When a contactor closes, a striker lifts this part 6.1 mm, and it works three 10 A control contacts. Heights are from its datum; depth is positive toward the back.

- The striker touches at −64. It lies flat there at rest and tilts 7° as it rises, so it lifts a flat foot by one edge.
- Lower guide: a steel shelf from −49 to −46 with an opening 12.5 mm wide, from depth −8.25 to 3.75.
- Upper guide: a 9.5 mm hole at 71 to 72. A return spring, 11 mm inside, presses down from there onto height 47 with up to 20 N.
- Three brass bridges, 1.5 mm thick, cross it at 30.5, 5.5 and −28.5. The upper two are sprung upward and the lowest downward, each by a spring 6 mm across and 12 mm long. Each must be able to yield 3.5 mm from its seat; at rest the fixed contacts already hold the lowest 1.5 mm off its own. Inside the slider the bridges lie from depth −3.25 to 3.5.
- A fixed rib stands at depth 3.9.
- The bridges are live and must be insulated from each other.
- Fixed contacts come within 12 mm of the axis.
- Make 1,500 a year.

It insulates three circuits and slides in metal guides without oil, so I compression-mould it in phenolic. The body is 12 mm wide and 11.5 mm deep, with 0.25 mm of play each side in the shelf. A 9 mm stem runs through the return spring and the upper guide.

Each bridge has a slot 5.3 mm high at its mouth: its own 1.5 mm, 3.5 mm to yield, and 0.3 mm more on the spring's side. The draft takes 0.12 mm by the floor, so in a slot of just 5 mm a bridge would yield only 3.38 mm. Here it yields 3.68 mm, which leaves 0.18 mm for the moulding's tolerance. A pocket 6.8 mm wide beside it holds the spring. All are open at the back, so the mould needs no side cores and the bridges go in from one side; the fixed rib then shuts them in.

Small ribs, 2 mm proud, lengthen the surface path between circuits along the sides. They don't help on the flat back, where the shortest path is 8.5 mm, between the pockets of the lower two springs; 400 V in industrial dirt asks for 6.3 mm. A collar lies 1 mm above the shelf and catches the slider if the striker is away. The sides have half a degree of draft, which keeps the play in the guide nearly even.

The model, in FreeCAD:

```python
"""Slider."""

import FreeCAD as App
import Part
from FreeCAD import Vector
from math import radians, tan

DRAFT = 1
STRIKER_TOP = -8
AUX_AT = (-44, -93.5, 56)
HANGER_Z = 72
SHELF_Z = -46
SLIDER_W, SLIDER_FRONT, SLIDER_BACK, SLIDER_TOP, STEM_D, POCKET_Y = 12, 8, 3.5, 47, 9, -3.5
BLADE_T = 1.5
BLADE_RISE = 12
TIP_H = 2
AUX_GAP = 4
AUX_WIPE = 1.5
BRIDGE_PLAY = 3.5
SLOT_SPARE = 0.3  # the draft takes 0.12 of it by the slot's floor
CIRCUITS = ((28, 1), (3, 1), (-22, -1))  # height; 1 makes, -1 breaks
BRIDGES = [(z + way * (BLADE_RISE - BLADE_T - 2 * TIP_H - AUX_GAP * (way > 0)), way) for z, way in CIRCUITS]
SPRINGS = {  # wire, outside, active coils, free and fitted length
    "Bridge spring": (0.5, 6, 7, 17, 12),
}


def outline(points, y, inset=0):
    """Draws a polygon of (x, z) points, anticlockwise, at y, with its sides moved in by inset."""
    p = [Vector(x, y, z) for x, z in points]
    corners = []
    for i, q in enumerate(p):
        a = (q - p[i - 1]).normalize()
        b = (p[(i + 1) % len(p)] - q).normalize()
        m, n = Vector(-a.z, 0, a.x), Vector(-b.z, 0, b.x)  # inward normals of the two sides
        corners.append(q + (m + n) * (inset / (1 + m.dot(n))))
    return Part.makePolygon(corners + corners[:1])


def tapered(points, y0, y1):
    """Extrudes a polygon from y0 to y1, narrowing with the draft."""
    inset = abs(y1 - y0) * tan(radians(DRAFT / 2))
    return Part.makeLoft([outline(points, y0), outline(points, y1, inset)], True, True)


def span(x0, x1, z0, z1):
    """Gives the corners of a rectangle by its sides."""
    (x0, x1), (z0, z1) = sorted((x0, x1)), sorted((z0, z1))
    return [(x0, z0), (x1, z0), (x1, z1), (x0, z1)]


foot, w = STRIKER_TOP - AUX_AT[2], SLIDER_W / 2
half = [(w, foot), (w, SHELF_Z + 1), (w + 2.5, SHELF_Z + 1), (w + 2.5, SHELF_Z + 4), (w, SHELF_Z + 7)]
for z in (-14, 12):  # ribs between the circuits
    half += [(w, z - 2), (w + 2, z - 0.5), (w + 2, z + 0.5), (w, z + 2)]
half += [(w, SLIDER_TOP - 11), (w + 2, SLIDER_TOP - 9), (w + 2, SLIDER_TOP)]
profile = half + [(-x, z) for x, z in half[::-1]]

body = tapered(profile, 0, -SLIDER_FRONT).fuse(tapered(profile, 0, SLIDER_BACK))
stem = Part.makeCylinder(STEM_D / 2, HANGER_Z + 6 - SLIDER_TOP, Vector(0, 0, SLIDER_TOP - 1))
body = body.fuse(stem).removeSplitter()

for z, way in BRIDGES:  # a slot for each bridge and a pocket for its spring
    seat = z + way * (BLADE_T / 2 + AUX_WIPE * (way < 0))
    slot = span(-SLIDER_W, SLIDER_W, seat, seat - way * (BLADE_T + BRIDGE_PLAY + SLOT_SPARE))
    pocket = span(-3.4, 3.4, z, z - way * (BLADE_T / 2 + SPRINGS["Bridge spring"][4]))
    for points in (slot, pocket):
        body = body.cut(tapered(points, SLIDER_BACK, POCKET_Y))

result = body.removeSplitter()
Part.show(result)
```
